The driven end of a film-stretching roller needs a shaft that links tube, bearing and gear. Let z = 0 be the tube's upper end: the tube is 54 across and bored 46.99, 31 deep. A ball bearing of 20 x 47 x 14 sits with its inner ring from z = 25 to 39, above a plate with a 41 mm hole. On it stands a gear with a 20.02 mm bore and a 6 mm keyway, up to z = 62, and a washer with an M8 bolt closes the stack. The torque is 4 N m, 10 at peak, at up to 360 rpm. The gear must come off for service; the joint to the tube needn't. 300 a year, greased gear, indoors.

One turned piece of C45 keeps bearing and gear on one axis, seated in a single chucking.

Below, a plug of 46.94 x 30 goes into the tube with retaining compound. Even at 10 N/mm² its 4,400 mm² hold about 1,000 N m against the 10 asked, and gluing doesn't distort the tube as welding would. A flange of 50.8 x 3 sets the depth.

A neck of 26 mm passes the plate's hole and carries the inner ring at z = 25. From there the seat is 20.01, a light press for the ring, but 0.01 under the gear's bore, so the gear slides off. It ends at 61.5, half a millimetre under the gear's face, so the washer clamps gear and ring and not the shaft. The end is tapped M8.

The keyway is 6 wide, 3.5 deep and 14 long. At peak the key presses with 1,000 N. A 6 x 6 key stands 2.5 high in the gear and is straight for 8, so it bears on 20 mm² there, with 50 MPa, which C45 carries easily.

The part in build123d (millimetres):

```python
"""Stretch shaft. z = 0 on the tube's upper end."""

import math
from build123d import *

CUT = Mode.SUBTRACT
STANDING = (Align.CENTER, Align.CENTER, Align.MIN)


def tan(degrees):
    return math.tan(math.radians(degrees))


GA11 = 3.04
PITCH = {3: 0.5, 4: 0.7, 5: 0.8, 6: 1, 8: 1.25, 10: 1.5, 12: 1.75, 20: 2.5}
BEARINGS = {6001: (12, 28, 8), 6204: (20, 47, 14), 6206: (30, 62, 16), 6801: (12, 21, 5), 6802: (15, 24, 5)}
LEAD_IN = 0.5
HEAD_Z = 634
FLOOR_Z = HEAD_Z + GA11
ROLLER_TOP = 612
PLUG_L = 30
GEAR_Z = 658
GEAR_W = 16
KEY_Z = 662


def rod(d, length, z=0, mode=Mode.ADD):
    """A round step along z, from z upward."""
    with Locations((0, 0, z)):
        Cylinder(d / 2, length, align=STANDING, mode=mode)


def tap(d, depth, z, way):
    """A blind thread on the axis, from z up (1) or down (-1), with the core drill's run-out."""
    core, end = (d - PITCH[d]) / 2, depth + 3 * PITCH[d]
    section = [(0, 0), (d / 2, 0), (d / 2, depth), (core, depth), (core, end), (0, end + core / tan(59))]
    revolve(Plane.XZ * outline([(r, z + way * h) for r, h in section]), Axis.Z, mode=CUT)


def break_edges(*rims, size=LEAD_IN):
    """Chamfers the rims, each given as (diameter, z)."""
    rounds = edges().filter_by(GeomType.CIRCLE)
    chamfer([e for e in rounds if any(abs(2 * e.radius - d) < 0.01 and abs(e.arc_center.Z - z) < 0.01 for d, z in rims)], size)


def outline(points, radius=0):
    """A polygon; a point's third number, or else radius, rounds that corner."""
    with BuildSketch() as shape:
        with BuildLine():
            Polyline([p[:2] for p in points], close=True)
        make_face()
        for p in points:
            if r := (p[2] if len(p) > 2 else radius):
                fillet(shape.vertices().sort_by_distance((*p[:2], 0))[0], r)
    return shape.sketch


def slab(shape, thickness, plane=Plane.XY, mode=Mode.ADD):
    extrude(plane * shape, amount=thickness, dir=plane.z_dir, mode=mode)


def keyway(shaft, width, depth, length, z):
    """A DIN 6885 A keyway in a shaft along z, on its +x side."""
    with BuildSketch() as slot:
        with Locations((0, z)):
            SlotOverall(length, width, rotation=90)
    slab(slot.sketch, 2 * depth, Plane.YZ.offset(shaft / 2 - depth), CUT)


d, plug, _ = BEARINGS[6204]
neck, top = FLOOR_Z - ROLLER_TOP, GEAR_Z + GEAR_W - 0.5 - ROLLER_TOP
with BuildPart() as shaft:
    rod(plug - 0.06, PLUG_L, -PLUG_L)  # set into the tube with retaining compound
    rod(50.8, 3)
    rod(26, neck)
    rod(d + 0.01, top)  # k6
    break_edges((plug - 0.06, -PLUG_L), (d + 0.01, top))
    tap(8, 17, top, -1)
    keyway(d, 6, 3.5, 14, KEY_Z - ROLLER_TOP)

result = shaft.part
```
